A sprung wheel arm on an indoor robot must not drop too far when the robot is lifted. This part holds the rubber buffer on which the arm's tail lands. Taking it off must let the arm swing down for service.

Datum: the buffer's axis, at the underside of the robot's 6 mm floor plate; y forward.
- Buffer: 15 mm across, stud M4 x 10, standing upward from the datum plane through a well in the floor plate.
- The well's rear edge lies at y = -18. Behind it are two M5 threads at x = ±9, y = -27, open from below.
- A turning tyre runs 20.5 mm to one side of the axis.
- Load: 41 N downward at rest; allow 200 N for a shock.
- Damp floors. 300 a year.

The buffer hangs in the open well, 27 mm ahead of the nearest threads, so the part is a short cantilever screwed on from below. A flat laser-cut plate does that without a bend. Powder coating keeps the damp off.

It is 34 x 46 mm, which leaves 3.5 mm to the tyre. The rear end runs 9.5 mm past the screws and bears up against the floor plate, so that the part cannot tilt about the screws.

The weakest section is across the two 5.5 mm holes, where 23 mm of width remains. A 200 N shock gives 5.4 Nm there, and 4 mm of S235 steel sees 5,400 / (23 x 16 / 6) = 88 MPa. Four millimetres also leaves 6 mm of the buffer's stud for its lock nut. Two screws out, and the arm is free.

CAD program (build123d, mm):

```python
"""Stop plate. Drawn about its buffer's axis, with z = 0 at the plate's underside, 4 mm below the datum. BUFFER_Y and the y in STOP_SCREW count from the wheel's axle."""

from build123d import *

BRACKET_T = 4
BUFFER_Y = -53
STOP_PLATE, STOP_SCREW = (34, 46), (9, -80)  # it carries the lower buffer; without it the arm swings down and frees the spring
UP = (Align.CENTER, Align.CENTER, Align.MIN)
CUT = Mode.SUBTRACT
Z = Vector(0, 0, 1)
SIDES = (1, -1)


def rod(starts, way, d, length, mode=Mode.ADD):
    """A cylinder from each start along way."""
    with Locations(*[Plane(start, z_dir=way) for start in starts]):
        Cylinder(d / 2, length, align=UP, mode=mode)


def bore(starts, way, d, length):
    rod(starts, way, d, length, CUT)


def rounded(plane, width, height, radius, depth, mode=Mode.ADD, at=(0, 0)):
    """A rounded rectangle on the plane, extruded by depth."""
    with BuildSketch(plane) as sketch:
        with Locations(at):
            RectangleRounded(width, height, min(radius, min(width, height) / 2 - 0.01))
    extrude(sketch.sketch, amount=depth, mode=mode)


(width, length), (x, y) = STOP_PLATE, STOP_SCREW
with BuildPart() as plate:
    rounded(Plane.XY, width, length, 5, BRACKET_T, at=(0, (y - BUFFER_Y) / 2))
    bore([(0, 0, 0)], Z, 4.5, BRACKET_T)
    bore([(t * x, y - BUFFER_Y, 0) for t in SIDES], Z, 5.5, BRACKET_T)

result = plate.part
```
